The back frame of a walking exoskeleton ends in a hard metal tongue at the wearer's lower back. Cover it so that it can be leaned on for a whole session.

Take the tongue's bottom edge and centre line as datum. The tongue is 96 mm wide and runs up behind a larger back shell, which starts 127 above the datum. Four sunk M6 heads lie flush in it, 34 either side of the middle, at 11.5 and 52.5 up. A window 44 wide goes through its middle, from 8 to 40 up. A beam 280 wide passes 8 mm behind the tongue's front face. The pad above, on the shell, has its face 8 mm in front of the tongue. The part gets sweaty and has to come off for washing. One a device, 60 a year.

What hurts here is an edge, so the pad has to be wider than the metal. At 156 x 102 it overhangs the tongue by 30 mm on each side and by 4 at the bottom, and it ends 29 below the back shell.

Padded spacer fabric lets air through and dries after washing. I make it 10 mm thick, which puts its face 2 mm in front of the pad above; the hook and loop tape behind it adds about 2 more. That doesn't fill the hollow of the back, which is commonly 20 mm deep or more: the pad cushions the metal and is no lumbar support. It has no holes: the screw heads behind it are flush, and hook and loop tape on the metal round the window holds it, so it peels off. The corners have a radius of 24, so they don't curl or dig in. It is a flat piece, cut from the sheet.

The part in OpenSCAD (millimetres):

```openscad
// Lumbar pad.
//
// X = 0 is the tongue's centre line. Y runs up, with the tongue's bottom edge at Y = 105.
// Z runs backward, away from the wearer, with the tongue's front face at Z = 132.

$fn = 96;

RAIL_X = 137;
TUB_Z = 129;
SHELL_T = 3;
BACK_PLATE_Z = TUB_Z + SHELL_T;
SPINE_HALF = 48;
LUMBAR_T = 10;

module oblong(x0, x1, y0, y1, r) {
    translate([x0 + r, y0 + r])
        offset(r = r)
            square([x1 - x0 - 2 * r, y1 - y0 - 2 * r]);
}

z0 = BACK_PLATE_Z - LUMBAR_T;
z1 = BACK_PLATE_Z;

translate([0, 0, z0])
    linear_extrude(height = z1 - z0)
        oblong(-SPINE_HALF - 30, SPINE_HALF + 30, RAIL_X - 36, RAIL_X + 66, 24);
```
